Each of a mower's two knives swings under a spinning carrier. We want a pivot for them that a bolt can clamp hard while the knife stays free. That makes 800 a year.

From the carrier's underside: the carrier is S355, 6.35 mm thick, with a reamed 14 mm hole. On its top lies a hardened washer, 28 mm across with a 10.5 mm hole. The knife below is 3.42 mm thick, hardened, with an 18 mm hole. An M10 bolt comes up from below, its head 16 mm across flats, and clamps with up to 25 kN.

The knife pulls outward with 3.7 kN at full speed and swings back when it strikes a stone. It must not drop off, nor load the bolt's thread sideways. Sand and sap get everywhere.

A shouldered bush separates the two jobs. The bolt clamps the bush to the carrier, and the knife turns on the bush.

The journal is 17.7 mm, 0.3 mm under the knife's hole, and 3.92 mm long, so the knife has 0.5 mm of play along it. A 28 × 3 mm flange holds the knife up. At 3.7 kN the journal sees 3,700 / (17.7 × 3.42) = 61 MPa.

Above the shoulder a 13.9 mm spigot enters the carrier's hole and takes the pull sideways. It is 5 mm long in 6.35 mm of plate, so it can't touch the washer, and the full clamp goes through the carrier. The shoulder bears on 92 mm², or 272 MPa at 25 kN, under the S355's yield. The bore is 10.5 mm.

I turn it from C45 bar in one chucking, which keeps journal and spigot in line, and part it off. It is then hardened against sand and blackened, which adds almost nothing to the fits.

The model, in FreeCAD:

```python
"""Knife bush. The bolt clamps its shoulder to the carrier, and its spigot takes the knife's pull off the thread.

z runs upward from the flange's lower face; the carrier's underside lies on the shoulder, at z = 6.92.
"""

import FreeCAD as App
import Part
from FreeCAD import Vector

KNIFE_T = 3.42
CHAMFER = 0.5
KNIFE_HOLE, KNIFE_PLAY, KNIFE_LIFT = 18, 0.3, 0.5  # each knife swings on a hardened bush, with this play across and along it
BUSH_FLANGE_D, BUSH_FLANGE_T, BUSH_BORE, BUSH_SEAT, BUSH_SEAT_L, BUSH_SEAT_PLAY = 28, 3, 10.5, 14, 5, 0.1


def turned(points):
    """Revolves (radius, z) points about z."""
    corners = [Vector(r, 0, z) for r, z in points]
    profile = Part.Face(Part.makePolygon(corners + corners[:1]))
    return profile.revolve(Vector(0, 0, 0), Vector(0, 0, 1), 360)


BUSH_SHOULDER = BUSH_FLANGE_T + KNIFE_T + KNIFE_LIFT
BUSH_L = BUSH_SHOULDER + BUSH_SEAT_L

bore, flange, journal, spigot, c = BUSH_BORE / 2, BUSH_FLANGE_D / 2, (KNIFE_HOLE - KNIFE_PLAY) / 2, (BUSH_SEAT - BUSH_SEAT_PLAY) / 2, CHAMFER
bush = turned([(bore, 0), (flange, 0), (flange, BUSH_FLANGE_T), (journal, BUSH_FLANGE_T), (journal, BUSH_SHOULDER), (spigot, BUSH_SHOULDER), (spigot, BUSH_L - c), (spigot - c, BUSH_L), (bore, BUSH_L)])

result = bush
Part.show(result)
```
